This lid closes the front of an oil-filled cam box and carries the front ends of two shafts. Coordinates (x right, z up) start at the camshaft's axis, in mm; depths are from the joint face.

The room behind spans x −190 to 198 and z −190 to 160. In it a cam turns on the camshaft: up to 114 from the axis it stays 20 behind the joint, and further out its screw heads come within 3. M8 screws enter the box at x −160/−75/75/168, z −201 and 171, and at x −201/209, z −105 and 65. Two 8 mm pins stand at (−201,−150) and (209,110).

A bearing cap of 90 mm sits in a bore at (0,0.5), with its flange 12 in front of the joint and four M8 on 112, at 45° to the axes; an O-ring 6 behind the flange seals it in the bore. Allow 3.5 kN radially. A lever pivot's 25 mm end reaches 12 forward from the joint at (−158,−74), with 1 kN. Round it a 44 mm sleeve stands against the lid, level with the joint. Nothing may leak. Make 400 a year.

The lid holds two shafts in line with the box behind it, so it has to be stiff and keep its shape. I cast it in the same grey iron as a box of this kind, so that both grow alike when warm.

The rim is 20 to 22 mm wide, with the screws down its middle. Inside the rim the lid is hollowed 4 mm, which leaves 9.5 mm and keeps the milled joint to a narrow band for the sealant. The outer skin stays as cast and is only spot-faced under the screw heads and the cap.

Round the cap, an inner boss deepens the bore to 20 mm, so 3.5 kN presses at about 2 MPa. The lever's seat is blind, with 6 mm of iron in front of it, and needs no seal. One pin fits a round hole and the other a slot 1 mm longer, which holds the lid's position without jamming.

CAD program (CadQuery, mm):

```python
"""Cam lid. Sealed to the housing with a liquid gasket.

x and z start at the camshaft's axis; y runs to the rear, and the joint face lies at y = -103.
"""

import math
import cadquery as cq

SHEET = 1.5
SHROUD_R = 367
RIM_R = SHROUD_R - SHEET
IRON_STOCK = 4
CAST_FILLET = 3
DOWEL_FLOAT = 1  # what the second dowel's slot is longer than wide, along the line between the dowels
ROOM_X, ROOM_Z, ROOM_CORNER = (-190, 198), (-190, 160), 18
BOX_WALL = 12
BOX_RIM = 22
BOX_FRONT = -103
LID_FRONT = BOX_FRONT - BOX_WALL
LID_SKIN = 1.5
LID_FIELD = 4
LID_DOWEL_D = 8
CAP_BOSS = (132, 8)
BORE_LEAD = 1
LID_SCREW_XZ = [*[(x, z) for x in (-160, -75, 75, 168) for z in (-201, 171)], *[(x, z) for x in (-201, 209) for z in (-105, 65)]]
LID_DOWEL_XZ, LID_DOWEL_HOLE = [(-201, -150), (209, 110)], LID_DOWEL_D + 0.02  # the lid slips onto its dowels by a hole and a slot
LEVER_XZ = (-158, -74)
LEVER_SEAT_D = 25
LEVER_SEAT_L = 14
CAP_D = 90
CAP_OFFSET = 0.5
CAP_SCREW_R = 56
PITCH = {4: 0.7, 5: 0.8, 6: 1, 8: 1.25, 10: 1.5, 12: 1.75, 16: 2, 20: 2.5}
RIGHT = (1, 0, 0)
BACK = (0, 1, 0)
FRONT = (0, -1, 0)


def box_outline(more):
    """The room's rounded outline, centred and widened all round."""
    width = ROOM_X[1] - ROOM_X[0] + 2 * more
    height = ROOM_Z[1] - ROOM_Z[0] + 2 * more
    return cq.Sketch().rect(width, height).vertices().fillet(ROOM_CORNER + more).reset()


def drafted(y, way, more, length, angle=1):
    """An outline that narrows from a plane on."""
    centre = (sum(ROOM_X) / 2, y, sum(ROOM_Z) / 2)
    return cq.Workplane(cq.Plane(centre, RIGHT, way)).placeSketch(box_outline(more)).extrude(length, taper=angle)


def boss(x, y, z, way, d, depth, draft):
    """A round boss whose face lies at the given place."""
    foot = d / 2 + depth * math.tan(math.radians(draft))
    return cq.Solid.makeCone(foot, d / 2, depth, cq.Vector(x, y - way[1] * depth, z), cq.Vector(*way))


def tap(size, depth):
    """A blind thread, with its core hole two pitches deeper."""
    core, deep = size - PITCH[size], depth + 2 * PITCH[size]
    return (
        cq.Workplane("XZ")
        .polyline([(0, 0), (size / 2, 0), (size / 2, -depth), (core / 2, -depth), (core / 2, -deep), (0, -deep - 0.18 * core)])
        .close()
        .revolve(360, (0, 0), (0, 1))
        .val()
    )


def cam_lid_casting():
    outside, inside = LID_FRONT - LID_SKIN, BOX_FRONT + IRON_STOCK
    floor = BOX_FRONT - LID_FIELD
    x, z = LEVER_XZ
    inside_corners = cq.selectors.BoxSelector((-RIM_R, floor - 0.1, -RIM_R), (RIM_R, floor + 0.1, RIM_R))
    lever_corner = cq.selectors.BoxSelector((x - 1, outside - 0.1, z - 1), (x + 1, outside + 0.1, z + 1))
    return (
        drafted(outside, BACK, BOX_RIM, inside - outside)
        .cut(drafted(inside, FRONT, 0, IRON_STOCK + LID_FIELD, 3))
        .union(boss(x, LID_FRONT - 8, z, FRONT, 44, 8, 3))
        .union(boss(x, inside, z, BACK, 46, IRON_STOCK + LID_FIELD, 3))
        .union(boss(0, BOX_FRONT + CAP_BOSS[1], CAP_OFFSET, BACK, CAP_BOSS[0], CAP_BOSS[1] + LID_FIELD, 3))
        .edges(inside_corners + lever_corner)
        .fillet(CAST_FILLET)
    )


lid = cam_lid_casting()

# the joint face, around the cap boss
lid = lid.cut(cq.Workplane("ZX", origin=(0, BOX_FRONT, 0)).circle(RIM_R).circle(CAP_D).extrude(-BOX_FRONT))

# the edge that had the gate
lid = lid.cut(cq.Workplane("XY", origin=(0, 0, ROOM_Z[0] - BOX_RIM + LID_SKIN)).rect(2 * RIM_R, 2 * RIM_R).extrude(-BOX_RIM))

# lever seat
lid = lid.cut(cq.Workplane("XZ", origin=(LEVER_XZ[0], BOX_FRONT, LEVER_XZ[1])).circle(LEVER_SEAT_D / 2).extrude(LEVER_SEAT_L))

# cap bore with its spot face and lead-in
lid = (
    lid.copyWorkplane(cq.Workplane("XZ", origin=(0, LID_FRONT - LID_SKIN, CAP_OFFSET)))
    .pushPoints([(0, 0)])
    .cboreHole(CAP_D, CAP_BOSS[0] + 2, LID_SKIN)
    .edges("%CIRCLE")
    .filter(lambda e: abs(e.radius() - CAP_D / 2) < 0.01 and abs(e.Center().y - LID_FRONT) < 0.01)
    .chamfer(BORE_LEAD)
)

# cap screws
cap_tap = tap(8, 13)
lid = (
    lid.copyWorkplane(cq.Workplane("XZ", origin=(0, LID_FRONT, CAP_OFFSET)))
    .polarArray(CAP_SCREW_R, 45, 360, 4)
    .cutEach(lambda place: cap_tap.moved(place), True)
)

# lid screws and dowels
(x1, z1), (x2, z2) = LID_DOWEL_XZ
lid = (
    lid.copyWorkplane(cq.Workplane("XZ", origin=(0, LID_FRONT - LID_SKIN, 0)))
    .pushPoints(LID_SCREW_XZ)
    .cboreHole(9, 18, LID_SKIN)
    .pushPoints(LID_DOWEL_XZ[:1])
    .hole(LID_DOWEL_HOLE)
    .pushPoints(LID_DOWEL_XZ[1:])
    .slot2D(LID_DOWEL_HOLE + DOWEL_FLOAT, LID_DOWEL_HOLE, math.degrees(math.atan2(z2 - z1, x2 - x1)))
    .cutBlind(-(BOX_WALL + LID_SKIN))
)

result = lid
```
